A strip light runs up each side of a truck's mast and needs closing at both ends: four ends a truck, 600 a year, and one shape for all of them if possible.

The light lies on a flat steel face. Seen from its end, it is a low arch, 48.6 mm wide at the foot and 26.3 mm high. In the steel, on the light's centreline and 13 mm beyond its end, is an M4 thread 9 mm deep, meant for an M4 × 12 cap screw.

At the lower end a 5 mm lead goes into the light, 9 mm off the steel and 11.5 mm to one side of the centreline. On the truck's other flank it is the other side. People brush past, so no sharp corners. Beyond the end there are 40 mm of free room. Indoors, dry.

A block 50 mm wide, 27 mm high and 24 mm long covers the arch by at least 0.7 mm. Its upper corners are rounded to 18 mm to follow the arch, and a 3 mm chamfer softens the far end. The face against the steel stays sharp and flat. The rim toward the light stands 0.7 to 2.5 mm proud of the arch, where a hand would catch a square edge, so it has a 0.5 mm round. That still leaves 0.2 mm of flat outside the arch where the rim is narrowest.

The lead comes on either side, so there are two 6 mm holes, 11.5 mm left and right of the middle. With that symmetry one shape fits all four ends, turned over at the top. The unused holes stay open, which is acceptable in a dry hall.

The screw passes a 4.5 mm hole, and its head sinks into a 9 mm well with 5 mm of plastic beneath it. That leaves 7 mm of an M4 × 12 in the steel.

Six hundred small caps a year hardly repay a mould, so they are laser-sintered in PA12. It is tough enough for knocks, and it lets the crossing holes be built without side cores.

CAD program (OpenSCAD, mm):

```openscad
// Light cap.
// Closes the light's end at z = 0, and lets its lead out.

$fn = 96;

sides = [-1, 1];  // left and right of the middle
clearance_m4 = 4.5;
cap_l = 24;
cap_hole = 13;

cap_w = 50;
cap_h = 27;
corner_r = 18;
end_chamfer = 3;
rim_r = 0.5;  // this rim stands proud of the light

eps = 0.01;

// Section through the wall, from a corner's axis outwards.
module edge_profile() {
    polygon(concat(
        [[0, -cap_l], [corner_r - end_chamfer, -cap_l], [corner_r, -cap_l + end_chamfer]],
        [for (a = [0:7.5:90])
            [corner_r - rim_r + rim_r * cos(a), -rim_r + rim_r * sin(a)]],
        [[0, 0]]
    ));
}

module body() {
    hull()
        for (s = sides)
            mirror([s < 0 ? 1 : 0, 0, 0])
                translate([cap_w / 2 - corner_r, cap_h - corner_r, 0]) {
                    rotate_extrude(angle = 90) edge_profile();
                    rotate([90, 0, 0])
                        linear_extrude(cap_h - corner_r) edge_profile();
                }
}

difference() {
    body();

    translate([0, -eps, -cap_hole])
        rotate([-90, 0, 0]) cylinder(d = clearance_m4, h = 5 + 2 * eps);
    translate([0, 5, -cap_hole])
        rotate([-90, 0, 0]) cylinder(d = 9, h = 25);

    for (s = sides)
        translate([s * 11.5, 9, -cap_l - eps])
            cylinder(d = 6, h = cap_l + 2 * eps);
}
```
